This shell closes a servo's gear chamber and hangs the servo in its bracket. x from the case's middle, heights from the servo's base, in mm.
- Case below: seam 23.8, outline 39.85 × 19.85; its lip rises to 24.5, with centring ribs 38.89 × 18.89 over all.
- Four 2 mm thread-forming screws from below at 35.4 × 15.2, tips at 29.2.
- Ball bearing 6 × 10 × 2.5 at x = −9.7, underside 34.2, up to 92 N sideways. A 5.9 shaft leaves above it; the horn starts at 37.7.
- Gear pins 1.4 at x = 1.35 and 1.2 at x = 10.35, tops at 35.3.
- Gears: 17.2 across at x = −9.7, top 30.4; 15 across at x = 1.35, top 33.9, dished 0.7 deep and 9.8 wide; 4.6 across at x = 10.35, top 33.9, above its own wheel, 15.2 across, top 25.
- Bracket: face at 28.2, opening 41 × 20.5, 4.5 bushes at 49.8 × 10.
- A label, 10.5 × 16.2 × 0.1.
- 200,000 a year.

The bearing's load should reach the bracket by the shortest way, so bearing seat and flanges are in one piece of moulded PBT-GF30. The flanges are 2.2 mm thick, with a rib above. The ends draw from the flanges and the sides from the seam, so a stepped parting needs no slides.

The bearing's top is at 36.7 mm, above the 36.6 mm pads, so a round boss covers it up to 37.5 mm, just under the horn. Crush ribs grip the outer ring.

Pin sockets are 0.01 mm over size. The one at x = 1.35 reaches down to 33.3 mm, into the gear's dish, which shortens the pin's free length. The ceiling rises to 35.1 mm under the pads and drops to 32.8 mm under the sloping ends, to keep material over it.

The seam's rebate is 38.85 × 18.85 mm, so each centring rib crushes by 0.02 mm. The screws enter their 1.7 mm pilots by 4.7 mm. The label lies in a 0.15 mm recess.

The part in FreeCAD (millimetres):

```python
"""Top cover."""

import math
import FreeCAD as App
import Part
from FreeCAD import Vector

case_length, case_width, case_height = 40, 20, 37.5
corner_radius, edge_radius = 1.5, 0.2
bottom_seam = 7
top_seam = 23.8
output_x = -9.7
draft_angle = 0.5  # the walls lean by this much
wall, inner_radius = 1.1, 0.4
lap_width = 0.5
register_height = 0.7
lead_in, small_lead_in = 0.3, 0.15
lean = math.tan(math.radians(draft_angle))
swell = (top_seam - bottom_seam) * lean
neck_size = (case_length - swell, case_width - swell, corner_radius)  # outline at the top seam
ledge_z, pad_z = 36.1, 36.6
front_knee_x, front_end_z, rear_end_z = -14.6, 33.9, 34.2
pad_width, pad_radius, pad_spread = 18.2, 0.7, 0.2
pad_top_x, pad_foot_x, pad_foot_z = (-18, 16.8), (-19.2, 18.1), 34.1
groove_x, groove_width, groove_radius, tongue_radius = 4.05, 1.1, 0.5, 2.6
boss_foot_d, boss_top_d, shaft_hole_d = 13, 12.3, 6.3
label_x = 10.4
label_length = 10.5
label_width = 16.2
recess_margin, recess_depth, recess_radius = 0.25, 0.15, 0.3
low_ceiling, ceiling, vault_x, vault_width, vault_radius = 32.8, 35.1, (-17.5, 15), 16.2, 0.45
bearing_ring_d, socket_wall = 12.4, 0.8
flange_span, flange_width, flange_radius = 54.8, 19.1, 2.6
flange_top, flange_thickness, flange_blend = 30.4, 2.2, 0.35
mount_pitch_x, mount_pitch_y, mount_hole_d, mount_slot = 49.8, 10, 4.5, 2.3
rib_width, rib_tip_x, rib_knee_x, rib_tip_height, rib_height = 1.4, 24.4, 21.6, 0.4, 1.3
screw_pitch_x, screw_pitch_y = 35.4, 15.2
screw_places = [(sx * screw_pitch_x / 2, sy * screw_pitch_y / 2) for sx in (-1, 1) for sy in (-1, 1)]
post_radius = 1.9
screw_d = 2
screw_pilot_d = 1.7
screw_pilot_top = 33
stages = {
    3: dict(module=0.4, pinion=9, wheel=36, z=30.8, face=3.1),
    4: dict(module=0.65, pinion=9, wheel=25, z=24.6, face=5.8),
}
wheel_tops = {n: s["z"] + s["face"] for n, s in stages.items()}
centres = {n: s["module"] * (s["pinion"] + s["wheel"]) / 2 for n, s in stages.items()}
centre_pin_x = output_x + centres[4]
short_pin_x = centre_pin_x + centres[3]
centre_pin_d = 1.4
short_pin_d = 1.2
pin_top = 35.3
pin_slip = 0.01
end_float = 0.1
dish_depth = 0.7
centre_socket_z, short_socket_z = wheel_tops[3] - dish_depth + end_float, wheel_tops[3] + end_float
bearing_d = 10
bearing_width = 2.5
outer_ring_bore = 8.8
bearing_press, seat_play, bearing_relief, crush_ribs, crush_rib_d = 0.09, 0.1, 0.15, 8, 1
upper_bearing_z = 34.2
UP = Vector(0, 0, 1)


def rounded_wire(points):
    """A closed wire through (point, corner radius) pairs."""
    corners = []
    for i, (p, radius) in enumerate(points):
        if not radius:
            corners.append([p])
            continue
        a = (points[i - 1][0] - p).normalize()
        b = (points[(i + 1) % len(points)][0] - p).normalize()
        half = a.getAngle(b) / 2
        reach = radius / math.tan(half)
        middle = p + (a + b).normalize() * (radius / math.sin(half) - radius)
        corners.append([p + a * reach, middle, p + b * reach])
    edges = []
    for i, corner in enumerate(corners):
        edges.append(Part.LineSegment(corners[i - 1][-1], corner[0]).toShape())
        if len(corner) == 3:
            edges.append(Part.Arc(*corner).toShape())
    return Part.Wire(edges)


def rounded_rectangle(length, width, radius, z, x=0):
    """A rounded rectangle at height z, centred on (x, 0)."""
    signs = ((1, -1), (1, 1), (-1, 1), (-1, -1))
    return rounded_wire([(Vector(x + sx * length / 2, sy * width / 2, z), radius) for sx, sy in signs])


def edges_at(shape, z):
    """The level edges at height z."""
    return [e for e in shape.Edges
            if abs(e.CenterOfMass.z - z) < 0.001 and all(abs(v.Z - z) < 0.001 for v in e.Vertexes)]


def outline(size, z, inset=0):
    """The case's rounded outline at height z."""
    length, width, radius = size
    return rounded_rectangle(length - 2 * inset, width - 2 * inset, radius - inset, z)


def room(size, z, inset=0):
    """The inside of the case at height z, between its walls and screw posts."""
    x, y = size[0] / 2 - wall - inset, size[1] / 2 - wall - inset
    radius = post_radius + inset
    post_x, post_y = screw_pitch_x / 2 - radius, screw_pitch_y / 2 - radius
    points = [(x, post_y, inner_radius + 0.1), (post_x, post_y, radius), (post_x, y, inner_radius + 0.1)]
    points += [(-px, py, r) for px, py, r in reversed(points)]
    points += [(px, -py, r) for px, py, r in reversed(points)]
    return rounded_wire([(Vector(px, py, z), r) for px, py, r in points])


def hollow(size, mouth, end):
    """A room that narrows from its mouth by the draft and is rounded at its far end."""
    space = Part.makeLoft([room(size, mouth), room(size, end, lean * abs(end - mouth))], True, True)
    return space.makeFillet(inner_radius, edges_at(space, end))


def half_section(points, x=0, y=0):
    """A section of (diameter, height) or (diameter, height, corner radius) points, to be revolved about (x, y)."""
    return Part.Face(rounded_wire([(Vector(x + d / 2, y, z), radius[0] if radius else 0) for d, z, *radius in points]))


def boss(d, root, tip, x=0):
    """The half section of a drafted round boss, with a fillet at its root."""
    root_d, sunk = d + 4 * lean * abs(tip - root), root + (0.1 if root > tip else -0.1)
    skirt_d = root_d + 3 * lead_in
    return half_section([(0, sunk), (skirt_d, sunk), (skirt_d, root), (root_d, root, lead_in), (d, tip), (0, tip)], x)


def turn(section, x=0, y=0):
    """A half section revolved about the upright axis through (x, y)."""
    return section.revolve(Vector(x, y, 0), UP, 360)


def blind_hole(d, mouth, bottom, x=0, y=0, chamfer_size=small_lead_in):
    """The half section of a blind hole with a lead-in at its mouth."""
    step = chamfer_size if bottom > mouth else -chamfer_size
    return half_section([(0, mouth), (d + 2 * chamfer_size, mouth), (d, mouth + step), (d, bottom), (0, bottom)], x, y)


def bearing_seat(z, x=0):
    """The room of an outer ring that goes in from below: a lead-in, crush ribs, and a shoulder that clears the inner ring."""
    d, top = bearing_d + seat_play, z + bearing_width
    seat = turn(half_section([(0, z), (d + 2 * lead_in, z), (d, z + lead_in), (d, top), (outer_ring_bore, top),
                              (outer_ring_bore, top + bearing_relief), (0, top + bearing_relief)], x), x)
    rib_x = x + (bearing_d - bearing_press + crush_rib_d) / 2
    rib = Part.makeCylinder(crush_rib_d / 2, bearing_width, Vector(rib_x, 0, z + 2 * lead_in))
    tip = Part.makeCone(crush_rib_d / 4, crush_rib_d / 2, 2 * lead_in, Vector(rib_x, 0, z))
    rib = rib.fuse(tip)
    for i in range(crush_ribs):
        seat = seat.cut(rib.rotated(Vector(x, 0, 0), UP, i * 360 / crush_ribs))
    return seat


length, width, _ = neck_size
to_flange, to_ledge = 2 * lean * (flange_top - top_seam), 2 * lean * (ledge_z - flange_top)
rim = top_seam + register_height

# Walls: the sides draw from the seam, the ends from the flanges
cover = Part.makeLoft([
    outline(neck_size, top_seam),
    outline((length + to_flange, width - to_flange, corner_radius), flange_top),
    outline((length + to_flange - to_ledge, width - to_flange - to_ledge, corner_radius), ledge_z),
], True, True).removeSplitter()
end = case_length / 2
for points in ([(-end, front_end_z), (front_knee_x, ledge_z), (-end, ledge_z)],
               [(end, rear_end_z), (end, ledge_z), (groove_x, ledge_z)]):
    profile = Part.makePolygon([Vector(x, -case_width, z) for x, z in points + points[:1]])
    cover = cover.cut(Part.Face(profile).extrude(Vector(0, 2 * case_width, 0)))
cover = cover.removeSplitter()
shoulders = [e for e in cover.Edges if front_end_z <= e.CenterOfMass.z <= ledge_z + 0.001]
cover = cover.makeFillet(edge_radius, [e for e in shoulders if round(e.CenterOfMass.x, 2) not in (front_knee_x, groove_x)])

# Raised pads, parted by the groove
sections = []
for (x0, x1), z, across in ((pad_foot_x, pad_foot_z, pad_width + pad_spread), (pad_top_x, pad_z, pad_width)):
    sections.append(rounded_rectangle(x1 - x0, across, pad_radius, z, (x0 + x1) / 2))
cover = cover.fuse(Part.makeLoft(sections, True, True)).removeSplitter()
groove_depth = pad_z - ledge_z
groove_centre = Vector(groove_x, 0, ledge_z)
groove = Part.makeCylinder(tongue_radius + groove_width, groove_depth, groove_centre)
groove = groove.fuse(Part.makeBox(groove_width, case_width, groove_depth, Vector(groove_x - groove_width, -case_width / 2, ledge_z)))
groove = groove.cut(Part.makeCylinder(tongue_radius, groove_depth, groove_centre))
groove = groove.cut(Part.makeBox(case_width, case_width, groove_depth, Vector(groove_x, -case_width / 2, ledge_z)))
cover = cover.cut(groove).removeSplitter()
uprights = [e for e in cover.Edges if ledge_z + 0.01 < e.CenterOfMass.z < pad_z - 0.01]
cover = cover.makeFillet(groove_radius, [e for e in uprights
                                         if abs(e.CenterOfMass.x - groove_x) < 2 * groove_width and e.Length < groove_width])
cover = cover.makeFillet(edge_radius, edges_at(cover, pad_z))

# Shaft boss and label recess
cover = cover.fuse(Part.makeCone(boss_foot_d / 2, boss_top_d / 2, case_height - pad_z, Vector(output_x, 0, pad_z))).removeSplitter()
cover = cover.makeFillet(edge_radius, edges_at(cover, case_height))
recess = rounded_rectangle(label_length + 2 * recess_margin, label_width + 2 * recess_margin, recess_radius, pad_z, label_x)
cover = cover.cut(Part.Face(recess).extrude(Vector(0, 0, -recess_depth)))

# Flanges with open holes and ribs
flange_bottom = flange_top - flange_thickness
flange = Part.Face(rounded_rectangle(flange_span, flange_width, flange_radius, flange_bottom)).extrude(Vector(0, 0, flange_thickness))
for y in (-mount_pitch_y / 2, mount_pitch_y / 2):
    hole = Part.makeCylinder(mount_hole_d / 2, flange_thickness, Vector(mount_pitch_x / 2, y, flange_bottom))
    slot = Part.makeBox(mount_hole_d, mount_slot, flange_thickness,
                        Vector(flange_span / 2 - mount_hole_d / 2, y - mount_slot / 2, flange_bottom))
    hole = hole.fuse(slot)
    flange = flange.cut(hole).cut(hole.rotated(Vector(0, 0, 0), UP, 180))
flange = flange.removeSplitter()
flange = flange.makeFillet(edge_radius, [
    e for e in flange.Edges
    if abs(e.CenterOfMass.z - flange_top + flange_thickness / 2) < 0.01
    and abs(abs(abs(e.CenterOfMass.y) - mount_pitch_y / 2) - mount_slot / 2) < 0.01])
cover = cover.fuse(flange).removeSplitter()
underside = edges_at(cover, flange_bottom)
cover = cover.makeFillet(flange_blend, [e for e in underside if abs(e.CenterOfMass.x) < end + edge_radius])
rib = [(rib_tip_x, flange_top), (rib_tip_x, flange_top + rib_tip_height), (rib_knee_x, flange_top + rib_height)]
rib += [(-x, z) for x, z in reversed(rib)]
profile = Part.makePolygon([Vector(x, -rib_width / 2, z) for x, z in rib + rib[:1]])
cover = cover.fuse(Part.Face(profile).extrude(Vector(0, rib_width, 0))).removeSplitter()
crests = [e for e in cover.Edges if flange_top + rib_tip_height <= e.CenterOfMass.z <= flange_top + rib_height + 0.001]
cover = cover.makeFillet(edge_radius, [e for e in crests
                                       if abs(abs(e.CenterOfMass.y) - rib_width / 2) < 0.005
                                       and abs(e.CenterOfMass.x) > end + edge_radius])

# Rebate, gear chamber and the vault under the pads
cover = cover.cut(Part.Face(outline(neck_size, top_seam, lap_width)).extrude(Vector(0, 0, register_height)))
cover = cover.cut(hollow(neck_size, rim, low_ceiling)).removeSplitter()
vault_height = ceiling - low_ceiling
clearance = post_radius + vault_radius
post_x, post_y = screw_pitch_x / 2 - clearance, screw_pitch_y / 2 - clearance
points = [(vault_x[1], vault_width / 2, vault_radius), (-post_x, vault_width / 2, vault_radius),
          (-post_x, post_y, clearance), (vault_x[0] - 1, post_y, 0)]
points += [(x, -y, r) for x, y, r in reversed(points)]
vault = Part.Face(rounded_wire([(Vector(x, y, low_ceiling), r) for x, y, r in points])).extrude(Vector(0, 0, vault_height))
vault = vault.cut(Part.makeBox(5, vault_width, vault_height, Vector(vault_x[0] - 5, -vault_width / 2, low_ceiling)))
vault = vault.makeFillet(vault_radius, [e for e in vault.Edges
                                        if abs(e.CenterOfMass.x - vault_x[0]) < 0.001
                                        and abs(e.CenterOfMass.z - (low_ceiling + ceiling) / 2) < 0.001])
cover = cover.cut(vault).removeSplitter()
cover = cover.makeFillet(inner_radius, edges_at(cover, ceiling))

# Bearing seat
cover = cover.fuse(turn(boss(bearing_ring_d, ceiling, upper_bearing_z, output_x), output_x)).removeSplitter()
cover = cover.cut(bearing_seat(upper_bearing_z, output_x))
cover = cover.cut(Part.makeCylinder(shaft_hole_d / 2, case_height - upper_bearing_z, Vector(output_x, 0, upper_bearing_z)))

# Pin sockets and pilot holes for the case screws
for x, d, mouth in ((centre_pin_x, centre_pin_d, centre_socket_z), (short_pin_x, short_pin_d, short_socket_z)):
    cover = cover.fuse(turn(boss(d + 2 * socket_wall, ceiling, mouth, x), x)).removeSplitter()
    cover = cover.cut(turn(blind_hole(d + pin_slip, mouth, pin_top + 2 * end_float, x, 0, lead_in), x))
for x, y in screw_places:
    pilot = half_section([(0, rim), (screw_d + 0.1, rim), (screw_pilot_d, rim + lead_in),
                          (screw_pilot_d - 2 * lean * (screw_pilot_top - rim), screw_pilot_top), (0, screw_pilot_top)], x, y)
    cover = cover.cut(turn(pilot, x, y))

result = cover.removeSplitter()
Part.show(result)
```
